We need 16,000 trays a year, each to carry one 50 × 60 mm agarose gel, 5 mm thick, from casting at 60 °C to an electrophoresis tank and on to a UV table, where the gel is viewed through the tray and its run read to the nearest centimetre. The tank passes current from end to end and fixes the outside at 53.6 × 60 mm with a flat underside; for casting, the tray drops into a pocket 54.0 × 60.4 mm at its floor, with rounds of 0.5 mm along the floor's edges and 0.8 mm in the upright corners; its end walls dam the gel. Measured from that floor, comb teeth hang at 3 mm and need 0.8 mm of gel below them, the comb's middle passes over the inner tray wall at 15.5 mm and must be caught there if a hand leans on it with 50 N, and gloved fingers pinch with up to 30 N, over a 9.5 mm high divider on one side and, on the other, a 22 mm notch centred 13.5 mm off the tray's middle, frontward on the right or rearward on the left.

Viewing through the floor settles the material: clear acrylic in a UV-transmitting grade, injection moulded. The shape is a channel, open at both ends for the current, with a 2 mm floor that leaves 1 mm of gel under the teeth.

The side walls are 10 mm high and rise to 15 mm as finger tabs, 32 mm long, at the front on the right and the rear on the left, where the notches are. In the middle of a row, a finger then has the neighbour's low wall beside it. A sagging comb lands on a tab after 0.5 mm, before its teeth reach the bed. A 30 N pinch 11 mm above the bed gives 30 × 11 / (32 × 2² / 6) = 15 MPa, well below acrylic's strength.

The gate's stub sits in a 0.5 mm recess in a low side wall, so it cannot catch in the pocket. Ten shallow flutes at 5 mm pitch underneath take the ink of the run scale.

CAD program (build123d, mm):

```python
"""Tray."""

from build123d import *

draft_angle = 0.5
edge_r = 0.5  # edges of the underside
corner_r = 0.8  # corners of the plan, and the steps from tab to wall
break_r = 0.3  # edges that only a glove or the gel meets
tray_w, tray_l = 53.6, 60  # round a gel of nominally 50 x 60
tray_wall = 2
tray_floor = 2
tray_h, tab_h, tab_l = 10, 15, 32
bed_r = 1  # wall to bed
recess_w, recess_depth, recess_angle, recess_y = 10, 0.5, 30, 16  # sinks the gate's stub
gate_w, gate_h = 6, 1.2
line_count, line_pitch, line_first = 10, 5, 12.5  # run scale, from the well end
line_r, line_depth = 1, 0.04


def upright(faces):
    """The faces that lie along a mould's pull in z."""
    return faces.filter_by(lambda face: abs(face.normal_at().Z) < 1e-6)


def level(part, z):
    """The flat faces at a height."""
    return part.faces().filter_by(Plane.XY).filter_by_position(Axis.Z, z - 0.01, z + 0.01)


with BuildPart() as tray:
    with BuildSketch() as plan:
        Rectangle(tray_w, tray_l)
        with Locations((tray_w / 2, recess_y)):  # gate recess in a low wall, away from the ends that dam the gel
            Trapezoid(recess_w, recess_depth, recess_angle, rotation=90, align=(Align.CENTER, Align.MIN), mode=Mode.SUBTRACT)
        fillet(plan.vertices(), corner_r)
    extrude(amount=tab_h)
    with BuildSketch(Plane.XY.offset(tray_floor)):  # gel bed, open at both ends
        Rectangle(tray_w - 2 * tray_wall, tray_l)
    extrude(amount=tab_h, mode=Mode.SUBTRACT)
    with BuildSketch(Plane.XY.offset(tray_h)):  # the walls step down, and leave finger tabs at opposite corners
        with Locations((tray_w / 2, tab_l / 2), (-tray_w / 2, -tab_l / 2)):
            Rectangle(tray_w, tray_l - tab_l)
    extrude(amount=tab_h, mode=Mode.SUBTRACT)
    draft(upright(tray.faces()), Plane.XY.offset(tray_floor), draft_angle)
    fillet(level(tray, tray_floor).edges().filter_by(Axis.Y), bed_r)
    fillet(level(tray, 0).edges(), edge_r)  # clears the round of the pocket's floor
    steps = tray.faces().filter_by(lambda face: abs(face.normal_at().Y) > 0.99 and face.center().Z > tray_h)
    fillet(steps.edges().filter_by(Axis.X), corner_r)  # tab to wall
    fillet(tray.edges(), break_r)  # all other edges; the wall tops keep a flat for the ejectors
    with BuildSketch(Plane.XY.offset(edge_r)), Locations((tray_w / 2 - recess_depth, recess_y)):  # the clipped gate
        Rectangle(2 * recess_depth, gate_w)
    extrude(amount=gate_h, taper=draft_angle)
    # Run scale, engraved: shallow round flutes in the underside, open at both ends, which the ink fills flush
    with Locations([(0, tray_l / 2 - line_first - i * line_pitch, line_depth - line_r) for i in range(line_count)]):
        Cylinder(line_r, tray_w, rotation=(0, 90, 0), mode=Mode.SUBTRACT)

result = tray.part
```
